- Closes a furnace lining from below, and a second one closes it from above. One shape should serve both places, so 3,000 are needed a year.
- Datum: the lining's flat face is z = 0, with z away from the lining; x from the centreline; y back from the furnace's front.
- The lining is 289 mm wide and ends at y 268, where a back plate closes the casing.
- Two upright walls have their inner faces at x ±144.5. Tapping screws of 4.2 mm come through them at y 140 and 245, z 8.
- On the upper one, an M4 stud also comes through each wall at y 115, z 8, and takes a nut inside.
- At the front, the walls' own flanges reach back to y 77.5.
- The lower one carries lining, heaters and ware, about 60 N, in hot, dry air.

The same piece must work as floor and as lid, so I make it symmetrical about the centreline and turn it over. It is a shallow channel of 1 mm stainless 304, laser-cut with two bends.

The web is 289 mm wide and lies flat on the lining between the walls. Both flanges turn away from the lining and stand 13 mm high, which leaves the web smooth inside and puts the screw line at z 8 on flat metal. Each flange has two 3.2 mm pilot holes for the tapping screws and one 5 mm hole for the M4 stud. In the lower place the stud holes stay empty, which costs less than a second part.

It runs from y 79.5, 2 mm behind the walls' front flanges, to y 268, level with the lining's end.

The model, in build123d:

```python
"""Casing deck. Lid and floor of the casing."""

from build123d import *

SHEET, PLATE = 1, 1.5  # this deck; the upright walls and their flanges
PILOT = 3.2
CHAMBER = (160, 140, 100)
WALL_X = 146
FLANGE = 14
MUFFLE_W = 2 * (WALL_X - PLATE)
SEAL_Y, FRAME_Y, LINING = 68, 76, 60
SHOULDER_Y, CHAMBER_END = FRAME_Y + PLATE, SEAL_Y + CHAMBER[1]
BACK_Y = CHAMBER_END + LINING
X = Vector(1, 0, 0)
Z = Vector(0, 0, 1)
SIDES = (-1, 1)
CUT = Mode.SUBTRACT


def facing(way, *points):
    """Places whose z axis points along way."""
    return [Plane(p, z_dir=way).location for p in points]


def outward(x, spots, sides=SIDES):
    """Places at (y, z) on the side faces, looking out."""
    return [place for s in sides for place in facing(X * s, *[(s * x, y, z) for y, z in spots])]


DECK_HOLES, DECK_RISE, PANEL_STUD_Y = (140, 245), 8, 115


def folded(plane, outline, span, t=SHEET, r=None):
    """Sheet that lies left of the outline, bent to an inner radius r, over a span along the plane's axis."""
    r, points = r or t, [Vector(p) for p in outline]
    ways = [(b - a).normalized() for a, b in zip(points, points[1:])]
    turns = list(zip(ways[:1] + ways, ways + ways[-1:]))
    inner = [p + Z.cross(a + b) * (t / (1 + a.dot(b))) for p, (a, b) in zip(points, turns)]
    start, end = (s * sum(plane.z_dir) for s in span)
    with BuildPart() as strip:
        with BuildSketch(plane.offset(start)) as section:
            Polygon(*points, *inner[::-1], align=None)
            for p, q, (a, b) in list(zip(points, inner, turns))[1:-1]:
                for corner, radius in zip((p, q), (r + t, r) if a.cross(b).Z > 0 else (r, r + t)):
                    fillet(section.vertices().sort_by_distance(corner)[0], radius)
        extrude(amount=end - start)
    return strip.part


def holes(places, d, depth=10):
    with Locations(*places):
        Cylinder(d / 2, depth, mode=CUT)


x = MUFFLE_W / 2
with BuildPart() as deck:
    add(folded(Plane.XZ, [(-x, FLANGE - 1), (-x, 0), (x, 0), (x, FLANGE - 1)], (SHOULDER_Y + 2, BACK_Y)))
    holes(outward(x, [(y, DECK_RISE) for y in DECK_HOLES]), PILOT)
    holes(outward(x, [(PANEL_STUD_Y, DECK_RISE)]), 5)

result = deck.part
```
